Each end of a vibrating beam hangs from an arm, and this plate fixes the arm to the head. Take the middle of the plate as datum.

On the head's side are four round rubber pads, 50 in diameter, with M10 threads 47 either side and 48 above and below. On the other side stands the arm: two upright cheeks, 5 thick and 44 apart, from 55 below to 70 above. The beam's height must be set to the auger's by 5 mm up or down, at each end separately.

The arm carries 0.53 kN of beam and stuck concrete, and up to 1 kN of vibration on top, 222 mm out from the plate. It shakes at 83 Hz, where the pads pass on a third of the force. Expect constant shaking and wet cement. 300 a year.

Height is set at the four bolts: upright slots, 21 by 11, let the M10 bolts move 5 either way. The plate is 124 by 140, which leaves at least 9 mm of metal round each slot; the pads' outer edges overhang it a little. The cheeks end 27 from the middle and the washers begin at 37, which leaves room for weld and socket.

The load, 1.53 kN × 0.222 m = 340 N m, pulls about 1.8 kN on each upper bolt. Over the 20 mm from bolt to cheek, that bends a 50 mm width of 8 mm plate to about 65 MPa. S235 is ample for that peak. The shaking tries the weld more than the steel: a third of 1 kN either way swings the stress by about 29 MPa, and the toe of a fillet weld bears about 40 for good. Outline and slots are laser-cut together, with corners of 12, and the arm is welded on.

CAD program (build123d, mm):

```python
"""Hanger plate. Its slots set this end of the beam to the auger's height"""

from build123d import *

SIDES = (-1, 1)
CLEAR = {3: 3.2, 5: 5.5, 6: 6.6, 8: 9, 10: 11, 12: 13.5}  # ISO 273 medium, but fine for M3
HANGER_BOLT_X = 47
HANGER_BOLT_Z = 48
HANGER_SET = 5
HANGER_T = 8


def outline(points, corner=fillet):
    """A closed sketch. A third number in a point rounds or breaks that corner."""
    with BuildSketch() as sketch:
        Polygon(*[p[:2] for p in points], align=None)
        for u, v, size in (p for p in points if len(p) > 2 and p[2]):
            corner(sketch.vertices().sort_by_distance((u, v, 0))[0], size)
    return sketch.sketch


def rectangle(u0, u1, v0, v1, r=0):
    return [(u0, v0, r), (u1, v0, r), (u1, v1, r), (u0, v1, r)]


def plate(plane, points, t, mode=Mode.ADD):
    extrude(plane * outline(points), t, dir=plane.z_dir, mode=mode)


def slots(plane, centres, length, width, t, angle=0):
    with BuildSketch(plane) as sketch:
        with Locations(centres):
            SlotOverall(length, width, rotation=angle)
    extrude(sketch.sketch, t, dir=plane.z_dir, mode=Mode.SUBTRACT)


def square(u, v):
    return [(a * u, b * v) for a in SIDES for b in SIDES]


with BuildPart() as back:
    plate(Plane.XZ.offset(-HANGER_T), rectangle(-62, 62, -70, 70, 12), HANGER_T)
    slots(Plane.XZ.offset(-HANGER_T), square(HANGER_BOLT_X, HANGER_BOLT_Z), CLEAR[10] + 2 * HANGER_SET, CLEAR[10], HANGER_T, 90)

result = back.part
```
